- Inner wall of a ring-shaped liquid-nitrogen tank that surrounds a wafer in ultra-high vacuum.
- Datum: the tank's upright axis and the top of its floor ring. Floor and top rings have 480 mm bores, which must stay free; the top ring lies 390 mm up.
- Tubes that pass through this wall (azimuth: outside diameter, height of axis at this wall, mm):
  - 0°: 156, 129
  - 45°: 38, 361
  - 90°: 206, 195
  - 135°: 70, 106, falling outward at 5.5°
  - 155.5° and 294.5°: 70, 267, falling outward at 11°
  - 180° and 270°: 108, 129
  - 315°: 108, 125
- Nitrogen outside it at 77 K, at most 2.5 bar absolute; vacuum within. Baked empty at 200 °C.
- One per machine, 8 a year.

Nitrogen presses this wall inward against vacuum, so it must not buckle, and nine tubes have to pass it without a leak.

It is 3 mm 316L sheet, rolled to a 480 mm bore in line with both rings, seam welded and electropolished. 316L stays tough at 77 K and gives off little gas. The height is 390 mm, from ring to ring.

Hoop stress is 0.25 × 243 / 3 = 20 MPa. Through the 206 mm opening only 184 of the 390 mm height remain, which raises it to 43 MPa. Without openings, the cylinder would buckle at about 0.92 × 193,000 × (3 / 241.5)^2.5 / (390 / 241.5) = 1.9 MPa, over seven times the load.

The openings are cut after rolling, because sheet with holes would roll with flats beside them. Each is 0.3 mm larger than its tube, a narrow gap to weld, and follows the tube's slope. The seam lies at 225°, midway between two openings.

The model, in build123d:

```python
"""Inner skin."""

from collections import namedtuple
from build123d import *

Flange = namedtuple("Flange", "od thick bolts bolt hole circle recess knife gasket_bore tube wall")
CF63 = Flange(114, 17.5, 8, 8, 8.4, 92.2, 82.5, 77.2, 63.7, 70, 2)
CF100 = Flange(152, 20, 16, 8, 8.4, 130.3, 120.6, 115.3, 101.8, 108, 3)
CF160 = Flange(203, 22, 20, 8, 8.4, 181, 171.4, 166.1, 152.6, 156, 3)
CF200 = Flange(254, 24.5, 24, 8, 8.4, 231.8, 222.2, 216.9, 203.4, 206, 3)
WALL_FIT = 0.3  # on diameter: each hole in a wall is bored to its own tube, as measured, with this much room
WAFER_Z = 1204
GUN_AZ = 225
VIEW_AZ, VIEW_R = (270, 180), 345
SCREEN_AZ, SCREEN_R, SCREEN_Z = 315, 375, WAFER_Z - 4  # the diffracted beam leaves the wafer downward
RHEED_TILT, RHEED_THROW = 5.5, 375
QMS_SPREAD, QMS_R, QMS_Z, QMS_TILT = 69.5, 354, 1320, 11  # a flux analyser to each side of the electron-beam sources
TRANSFER_R = 428
SHROUD_IN = 240
SHROUD_OUT = 275
SKIN = 3
SHROUD_Z = 1075
SHROUD_TOP = 1465
BRIDGE_AZ = 45
BRIDGE_Z = 1436
JACKET_D = 38
DUCT_Z = 1270
DUCT_END = 770
ADD = Mode.ADD
CUT = Mode.SUBTRACT
HERE = Location()


def spots(at):
    """One place or a list of them, as locations."""
    return [p if isinstance(p, Location) else Pos(*p) for p in (at if isinstance(at, list) else [at])]


def rod(d, z0, z1, at=HERE, mode=ADD):
    with Locations(*[p * Pos(0, 0, (z0 + z1) / 2) for p in spots(at)]):
        Cylinder(d / 2, abs(z1 - z0), mode=mode)


def bore(d, z0, z1, at=HERE):
    rod(d, z0, z1, at, CUT)


def sleeve(od, bore_d, z0, z1):
    with BuildPart() as piece:
        rod(od, z0, z1)
        bore(bore_d, z0, z1)
    return piece.part


def radial(az, r, z, side=0, droop=0):
    return Rot(0, 0, az) * Pos(r, side, z) * Rot(0, 90 + droop, 0) * Rot(0, 0, 90)


def aimed(az, droop, throw):
    """A port that looks at the wafer's centre."""
    return radial(az, 0, WAFER_Z, droop=droop) * Pos(0, 0, throw)


Port = namedtuple("Port", "tube cf frame depth")  # depth: from the seal face to well inside the wall of the vacuum vessel round the tank, but short of this skin
VIEW_PORTS = [Port("View tube", CF100, radial(az, VIEW_R, WAFER_Z), 60) for az in VIEW_AZ]
SCREEN_PORT = Port("Screen tube", CF100, radial(SCREEN_AZ, SCREEN_R, SCREEN_Z), 90)
RHEED_PORT = Port("Diffraction tube", CF63, aimed(SCREEN_AZ - 180, RHEED_TILT, RHEED_THROW), 90)
QMS_PORTS = [Port("Analyser tube", CF63, radial(GUN_AZ + s * QMS_SPREAD, QMS_R, QMS_Z, droop=QMS_TILT), 90) for s in (-1, 1)]
TRANSFER_PORT = Port("Transfer tube", CF160, radial(0, TRANSFER_R, WAFER_Z), 150)
DUCT = Port("Pump duct", CF200, radial(90, DUCT_END, DUCT_Z), 500)
SLEEVED = [("View sleeve", VIEW_PORTS[0]), ("View sleeve", VIEW_PORTS[1]), ("View sleeve", SCREEN_PORT._replace(frame=radial(SCREEN_AZ, VIEW_R, SCREEN_Z))),
           ("Diffraction sleeve", RHEED_PORT), ("Analyser sleeve", QMS_PORTS[0]), ("Analyser sleeve", QMS_PORTS[1]), ("Transfer sleeve", TRANSFER_PORT), ("Pump sleeve", DUCT)]


def port_holes(ports, z, deeper=0):
    """Bores for these ports in a piece whose origin lies on the vessel's axis at height z."""
    for port in ports:
        bore(port.cf.tube + WALL_FIT, -port.depth - deeper, 0, Pos(0, 0, -z) * port.frame)


def shroud_skin(radius):
    with BuildPart() as skin:
        add(sleeve(2 * radius, 2 * (radius - SKIN), 0, SHROUD_TOP - SHROUD_Z))
        port_holes([port for _, port in SLEEVED], SHROUD_Z, 90)
    return skin.part


def bridge_hole(z):
    """For the pipe to the cold well, in a skin that stands at height z."""
    bore(JACKET_D + WALL_FIT, 0, SHROUD_OUT, radial(BRIDGE_AZ, 0, BRIDGE_Z - z))


with BuildPart() as skin:
    add(shroud_skin(SHROUD_IN + SKIN))
    bridge_hole(SHROUD_Z)

result = skin.part
```
